A pin joins three plates in a hand shear's linkage and also takes the push of a return spring. From the front come an 8 mm link, an 11.5 mm lever ear and another 8 mm link, all bored 14 mm, with 0.1 mm of play wanted at each face. The links carry up to 29 kN between them. The spring ends in a straight 7 mm wire that crosses the pin's axis 24 mm in front of the front link. The wire pushes sideways with up to 360 N, and as the lever moves it swings through 45° and slides about 15 mm lengthwise. The joint is greased by hand and has to come apart for service. One per shear, 3,000 a year.

The wire changes its angle all through the stroke, so the pin has to turn with it and let it slide. The simplest answer is a bolt whose head is long enough to drill across.

The head is 17 mm hexagon, 30 mm long, with a 7.5 mm cross hole 24 mm from its underside. The hole leaves half a millimetre of clearance on the wire.

The journal is 13.95 mm in diameter. In double shear it sees 29,000/(2 × 153) = 95 MPa, easy for 42CrMo4. It is 26.9 mm long and the three plates add up to 27.5, so the nut's washer bears on the rear link and not on the journal. That way the nut sets the play and a locknut keeps it.

A relief of 7.7 mm diameter, 3 long, lets the M10 thread run out before the journal. The bolt is turned from hexagon bar and blackened.

The part in CadQuery (millimetres):

```python
"""Spring bolt."""

from math import cos, radians, tan
import cadquery as cq

BLADE_T, BLADE_GAP, SHIM_T = 11.5, 0.2, 1  # thickness of the lever ear and of the upper blade, gap between the blades, shim between upper blade and frame
LINK_T = 8
PLAY, RUN_FIT = 0.1, 0.05
LINK_BORE = 14
SHORT = 2
LINK_M = 10
LINK_STACK = 2 * LINK_T + BLADE_T + 4 * PLAY
RELIEF_M10 = 7.7, 3  # DIN 76
LINK_BOLT = 17, 7, [(LINK_BORE - RUN_FIT, LINK_STACK - SHORT / 2), RELIEF_M10, (LINK_M, 15)]
SPRING_BOLT = 17, 30, LINK_BOLT[2]
END_CHAMFER, LEAD_IN, HEAD_CROWN = 1, 0.3, 0.4
COILS = 5.5
COIL_PITCH = 7.4
WIRE_HOLE = 7.5
COIL_OUT = 4
BLADE_Y = BLADE_GAP + BLADE_T
ARM_FACE = BLADE_Y + SHIM_T
LINK_YS = BLADE_GAP - PLAY, BLADE_Y + PLAY + LINK_T
LINK_HEAD_Y = LINK_YS[0] - LINK_T - PLAY
LEG_OUT = COIL_OUT + COILS * COIL_PITCH
LEG_HOLE_Z = LINK_HEAD_Y - ARM_FACE + LEG_OUT


def hexagon(flats, height):
    """A hexagon on z = 0, its corners turned off at 30 degrees."""
    r = (flats - HEAD_CROWN) / 2
    drop = (flats - r) * tan(radians(30))
    crown = (
        cq.Workplane("XZ")
        .polyline([(r, height), (flats, height - drop), (flats, height)])
        .close()
        .revolve(360, (0, 0, 0), (0, 1, 0))
    )
    return cq.Workplane("XY").polygon(6, flats / cos(radians(30))).extrude(height).cut(crown)


def shank(steps):
    (d, length), *rest = steps
    part = cq.Workplane("XY").circle(d / 2).extrude(-length)
    part = part.faces("<Z").edges().chamfer(LEAD_IN)  # a journal
    for d, length in rest:
        part = part.faces("<Z").workplane().circle(d / 2).extrude(length)
    return part.faces("<Z").edges().chamfer(END_CHAMFER)


def bolt(flats, height, steps):
    return hexagon(flats, height).union(shank(steps))


wire_hole = (
    cq.Workplane("XZ", origin=(0, 0, LEG_HOLE_Z))
    .circle(WIRE_HOLE / 2)
    .extrude(SPRING_BOLT[0], both=True)
)

result = bolt(*SPRING_BOLT).cut(wire_hole)
```
